A toothed belt on a vertical-axis pulley in a robot's lift drive could creep down off its teeth, and this ring has to stop it. The pulley's lower face is the datum: it is 33.6 mm across its teeth, has a 20 mm spigot standing 1.2 mm down and four M3 clearance holes on a 25 mm circle, and the belt's lower edge runs 0.5 mm above it, with the belt's back at 36 mm diameter. Pulley and ring turn together at up to about 4,600 rpm; 3.5 mm below the datum another pulley turns, open in the middle to 46 mm diameter. Quantity: 4,000 a year.

The ring only has to nudge a belt edge, so it can be thin: 1.5 mm of 6061-T6, turned from bar, parted off and drilled in a jig. It needs no screws of its own and hangs on the pulley's four.

At 39 mm across, it stands 1.5 mm beyond the belt's back all round. The upper face is flat as far as the tooth tips and then falls 0.5 mm to the rim. A belt that wanders down meets a slope there and not a sharp corner.

The 20 mm bore centres on the pulley's spigot, which is 0.3 mm shorter than the ring is thick, so the screw heads clamp the ring itself. Only 0.8 mm of metal stays between the bore and each screw hole; the ring carries no drive torque, so I accept that. The ring ends 2 mm above the next pulley, and the screw heads turn inside that pulley's 46 mm opening.

The part in build123d (millimetres):

```python
"""Belt flange. Hangs under the screw pulley by that pulley's screws, and keeps the J3 belt from running down."""

import math
from typing import NamedTuple
from build123d import *

UP = (0, 0, 1)
DOWN = (0, 0, -1)
CUT = Mode.SUBTRACT
PITCH = {3: 0.5, 4: 0.7, 8: 1.25}  # ISO coarse threads
REAM_STOCK = 0.2


class Holes(NamedTuple):
    """A set of like holes. kind: drill (through), blind, ream, dowel (reamed, blind), tap (blind, depth is the thread's) or tap through. sink: a counterbore's diameter and depth. edge: the chamfer at the mouth."""
    name: str
    at: list
    d: float
    depth: float
    way: tuple = DOWN
    kind: str = "drill"
    sink: tuple = (0, 0)
    edge: float = 0


def polar(r, degrees):
    return r * math.cos(math.radians(degrees)), r * math.sin(math.radians(degrees))


def bolt_circle(pcd, count, start=0):
    return [polar(pcd / 2, start + 360 * k / count) for k in range(count)]


def level(points, z, shift=(0, 0)):
    return [(x + shift[0], y + shift[1], z) for x, y in points]


NUT_END_PCD = 25
NUT_END_SCREWS = bolt_circle(NUT_END_PCD, 4)
SCREW_PULLEY_PILOT = (20, 2)
BELT_FLANGE_D = 39
BELT_FLANGE_T = 1.5
BELT_FLANGE_FLARE = (2.7, 0.5)
BELT_FLANGE_HOLES = Holes("NUT SCREWS", level(NUT_END_SCREWS, -BELT_FLANGE_T), 3.4, BELT_FLANGE_T, UP)


def turned(*profile, at=(0, 0), mode=Mode.ADD):
    """Revolves a profile of (radius, z) about an upright axis."""
    revolve(Face(Wire.make_polygon([(at[0] + r, at[1], z) for r, z in profile])), Axis((*at, 0), UP), mode=mode)


def tap_drill(holes):
    """Diameter and depth of the hole under a blind thread."""
    return holes.d - PITCH[holes.d], holes.depth + 3 * PITCH[holes.d]


def mouth_d(holes):
    """Across the chamfer at a hole's mouth."""
    return max(holes.d, holes.sink[0]) + 2 * holes.edge


def drill(*sets):
    sinks = [(holes, *holes.sink) for holes in sets if holes.sink[0]] + [(holes, *tap_drill(holes)) for holes in sets if holes.kind == "tap"]
    sinks += [(holes, round(holes.d - REAM_STOCK, 1), holes.depth + 1) for holes in sets if holes.kind == "dowel"]
    for steps in ([(holes, holes.d, holes.depth) for holes in sets], sinks):
        if steps:
            add([Solid.make_cylinder(d / 2, depth, Plane(p, z_dir=holes.way)) for holes, d, depth in steps for p in holes.at], mode=CUT)
    chamfers = [Solid.make_cone(mouth_d(holes) / 2, 0, mouth_d(holes) / 2, Plane(p, z_dir=holes.way)) for holes in sets if holes.edge for p in holes.at]
    if chamfers:
        add(chamfers, mode=CUT)


bore, rim, (flare, fall) = SCREW_PULLEY_PILOT[0] / 2, BELT_FLANGE_D / 2, BELT_FLANGE_FLARE
with BuildPart() as flange:
    turned((bore, 0), (rim - flare, 0), (rim, -fall), (rim, -BELT_FLANGE_T), (bore, -BELT_FLANGE_T))
    drill(BELT_FLANGE_HOLES)

result = flange.part
```
